Design the permanent joint between a bicycle's left seatstay and its dropout. This side carries the rear brake's torque, which puts about 3.6 kN across the joint in the plane of the bike.

The datum is the stay's square-cut lower end and its middle plane. The stay is an aluminium tube of 32 × 20 mm with 8 mm corners and a 2 mm wall, its long side turned 20 degrees from fore-and-aft. The dropout is an aluminium plate 10 mm thick, centred on the same plane, and its straight edge lies 32 mm below the stay's end. On the wheel side there is room out to 12 mm from the middle plane. On the outside, a carrier plate is lowered past the dropout at assembly, so at the dropout's edge nothing may stand proud of its outer face. The frame is heat-treated after it is joined. Yearly need: 3,000.

A joint that must never slip under 3.6 kN is best welded, so the piece is 6061 like its neighbours and is aged with the frame. One section serves its whole 34 mm length, so it is sawn from bar and tumbled.

A cap of 34 × 24 mm takes the turned tube's wall all round, bar 0.6 mm at two corners, for the upper weld. From there the outside tapers in until it is flush with the dropout, 5 mm from the middle plane, so the carrier plate can pass. The lower end butts on the dropout's edge. A 4 mm bevel on the outside makes a groove, so that weld can be sunk rather than piled up. On the wheel side a 7 mm thick lip runs 10 mm down over the dropout's face; it locates the plate and gives a second weld.

The groove alone offers 34 × 4 = 136 mm², so 3.6 kN makes about 26 MPa in it.

CAD program (FreeCAD, mm):

```python
"""Stay end left."""

import FreeCAD as App
import Part
from FreeCAD import Vector

SPLIT_LONG = 34
SPLIT_AT = -28
SPLIT_GAP = 8  # not an opening here: the height of the flush outside, bevel included, above the dropout's edge
WELD_LAP, WELD_BEVEL = 10, 4  # how far the lip runs down the dropout's face, and the bevel for the outer weld
SLIDER_T = 7
DROPOUT_T = 10

SPLIT_FACE, LINK_FACE = DROPOUT_T / 2, DROPOUT_T / 2 + SLIDER_T
SPLIT_LOW, SPLIT_HIGH = SPLIT_AT - SPLIT_GAP / 2, SPLIT_AT + SPLIT_GAP / 2
WELDED_END_SECTION = [
    (-LINK_FACE, 0),
    (-LINK_FACE, -5),
    (-9, -8),
    (-SPLIT_FACE, SPLIT_HIGH),
    (-SPLIT_FACE, SPLIT_LOW + WELD_BEVEL),
    (WELD_BEVEL - SPLIT_FACE, SPLIT_LOW),
    (SPLIT_FACE, SPLIT_LOW),
    (SPLIT_FACE, SPLIT_LOW - WELD_LAP),
    (LINK_FACE, SPLIT_LOW - WELD_LAP),
    (LINK_FACE, 0),
]  # flush outside, where the carrier's foot passes

points = [Vector(-SPLIT_LONG / 2, y, z) for y, z in WELDED_END_SECTION]
section = Part.Face(Part.makePolygon(points + points[:1]))
result = section.extrude(Vector(SPLIT_LONG, 0, 0))
Part.show(result)
```
